In a drone's camera gimbal, this link hangs from the yaw motor and carries the roll motor behind the camera ball.

Datum: the ball's centre; y to the rear, z up. The yaw axis is vertical at y = 17. Its motor's output face is at z = 58, facing down, with a 9 mm pilot and four M2 at 45° on a 14 mm circle. The roll axis runs along y through the datum. The roll motor's base, 37.4 mm across, has its mounting face at y = 80.5, facing back: four M2 at x = ±5.5, z = ±12, a 12.6 mm nut standing out at the centre, and a plug in a 7 mm hole centred at x = 14, which must stay reachable.

The ball has a radius of 51 mm and turns freely. Leads come down through the yaw motor's hollow shaft and must get behind the roll motor. Design for 15 N at the ball's centre, a hard landing, and as little flex as you can. 200 a year.

Flex here shows in the picture, so I want one piece without a joint: an L of 6061, profiled from the side out of plate, 18 mm wide and 4.5 mm thick.

The upper limb's underside lies at z = 53.5, 2.5 mm above the ball. The bend has a 34 mm inside radius, so the corner does not work like a hinge. Down the back limb, 15 N x 83 mm gives 1.2 N m, about 20 MPa in the full section.

A slot 7 mm wide and 26 mm high in the bend lets the leads through to the rear. It leaves 11 mm of width, at about 33 MPa. The 18 mm width ends at x = 9, so the plug at x = 14 stays free beside the arm, while the base's screws still have metal round them. A 9.1 mm hole takes the pilot and a 13.6 mm one clears the nut; that leaves only 2.2 mm on each side, which the motor's base, bolted across, stiffens. Both motor seats are drilled in a jig.

CAD program (CadQuery, mm):

```python
"""Yaw arm."""

import cadquery as cq

MOUNT_Z = 308
BALL_Y, BALL_Z = -17, 231.5  # ahead of the yaw axis, so that it balances the roll joint
JOINT_H = 18.5
PILOT_D = 9
NUT_HOLE_D = 13.6
BASE_SCREW = (5.5, 12)
OUTPUT_SCREW_R = 7
YAW_ARM_W = 18
YAW_ARM_T = 4.5
YAW_ARM_BEND = 34
ROLL_AT = 62
CLEAR = {2: 2.4, 2.2: 2.5, 2.5: 2.9, 3: 3.4, 4: 4.5}

PILOT_HOLE_D = PILOT_D + 0.1
YAW_ARM_TOP, YAW_ARM_BACK = MOUNT_Z - JOINT_H - BALL_Z, ROLL_AT + JOINT_H
YAW_ARM_SLOT = (7, 22, 48)  # the loom passes to the back: width, from, to


def make_yaw_arm():  # 0 at the ball's centre
    top, back, t = YAW_ARM_TOP, YAW_ARM_BACK, YAW_ARM_T
    nose = -BALL_Y - 10
    side = [(nose, top), (nose, top - t), (back, top - t), (back, -16), (back + t, -16), (back + t, top)]
    arm = (
        cq.Workplane("YZ")
        .polyline(side)
        .close()
        .extrude(YAW_ARM_W / 2, both=True)
        .edges("|X and <Y")
        .fillet(1.5)
        .edges(cq.selectors.NearestToPointSelector((0, back, top - t)))
        .fillet(YAW_ARM_BEND)
        .edges("|X and >Y and >Z")
        .fillet(YAW_ARM_BEND + t)
        .edges("|X and >Y and <Z")
        .fillet(2)
    )
    under = (
        cq.Workplane("XY", origin=(0, -BALL_Y, top - t))
        .circle(PILOT_HOLE_D / 2)
        .polarArray(OUTPUT_SCREW_R, 45, 360, 4)
        .circle(CLEAR[2] / 2)
        .extrude(t)
    )
    behind = (
        cq.Workplane("XZ", origin=(0, back + t, 0))
        .circle(NUT_HOLE_D / 2)
        .rarray(2 * BASE_SCREW[0], 2 * BASE_SCREW[1], 2, 2)
        .circle(CLEAR[2] / 2)
        .extrude(t)
    )
    width, low, high = YAW_ARM_SLOT
    slot = (
        cq.Workplane("XZ")
        .center(0, (low + high) / 2)
        .slot2D(high - low, width, 90)
        .extrude(-2 * back)
    )
    return arm.cut(under).cut(behind).cut(slot)


result = make_yaw_arm()
```
